A servo moves each control surface of a drone through a pushrod. This part is the lever on the surface, and the same one serves ailerons, elevator and rudder.

Datum: the hinge line, with distances aft of it and out from the surface's middle plane.

- The pushrod's pin, 2 mm across, must sit 20 mm out, directly over the hinge line. Its clevis has a slot 1.9 mm wide.
- The surface is foam. It offers a flat seat 3 mm out, 19 mm long and 12.6 mm wide, centred 12 mm aft.
- A 2.2 x 13 mm tapping screw comes through the foam 13 mm aft, and reaches 5.5 mm past the seat.
- The rod's force is up to 20 N either way, when the servo stalls.
- Outdoors, with knocks in transport.
- 1,200 a year.

At 1,200 a year a small mould makes sense, and PA6 bends under a knock where a brittle plastic would snap.

The foot is 16 x 12 x 1.6 mm and spreads the load over the foam. A boss, 4.6 mm across, reaches 7 mm from the seat and has a tapered 1.7 mm pilot hole, which takes all 5.5 mm of the tapping screw, point included.

The blade is 1.6 mm thick to enter the clevis with 0.3 mm of play. It leans forward from the foot, because the eye must lie over the hinge line. Just above the foot it is 6.3 mm wide and sees 20 N x 15.4 mm, which is 29 MPa without counting the boss beside it.

The mould parts on the blade's middle, and a slide forms the pilot hole. The 2.1 mm eye is drilled afterwards, since its fit on the pin decides the play in the control.

The model, in build123d:

```python
"""Horn."""

from build123d import *

HORN_BACK = 13
HORN_R, HORN_GRIP, HORN_T = 20, 6, 1.6
HORN_BASE, HORN_BOSS, HORN_PILOT = (16, 12), (4.6, 7), 1.7
PIN_HOLE = 2.1
HANGING = (Align.CENTER, Align.CENTER, Align.MAX)


def about(middle, size):
    return middle - size / 2, middle + size / 2


def horn_body():
    """The origin is on the hinge line, x points forward and y runs along that line. Out from the surface is -z: the foot lies on the control surface and the eye under the hinge line."""
    top, foot = -HORN_GRIP / 2, -HORN_GRIP / 2 - HORN_T
    rear, front = about(-HORN_BACK, HORN_BASE[0])
    with BuildPart() as horn:
        with BuildSketch(Plane.XZ):
            Polygon((rear, foot), (front, foot), (front, top), (rear, top), align=None)
        extrude(amount=HORN_BASE[1] / 2, both=True, taper=0.6)
        with BuildSketch(Plane.XZ):
            Polygon((-HORN_BACK + 1.5, foot + 0.5), (-HORN_BACK + 1.5, top - HORN_BOSS[1] + 1), (-1.8, -HORN_R - 1.7), (2.1, -HORN_R + 1.3), (front - 0.5, foot + 0.5), align=None)
            with Locations((0, -HORN_R)):
                Circle(2.7)
        extrude(amount=HORN_T / 2, both=True)
        with Locations((-HORN_BACK, 0, top - 0.5)):
            Cylinder(HORN_BOSS[0] / 2, HORN_BOSS[1] - 0.5, align=HANGING)
    return horn.part


def horn_pilot():
    return Solid.make_cone(HORN_PILOT / 2 + 0.04, HORN_PILOT / 2 - 0.04, HORN_BOSS[1], Plane((-HORN_BACK, 0, -HORN_GRIP / 2), z_dir=(0, 0, -1)))


with BuildPart() as horn:
    add(horn_body())
    add(horn_pilot(), mode=Mode.SUBTRACT)
    with Locations((0, 0, -HORN_R)):
        Cylinder(PIN_HOLE / 2, 2 * HORN_T, rotation=(90, 0, 0), mode=Mode.SUBTRACT)

result = horn.part
```
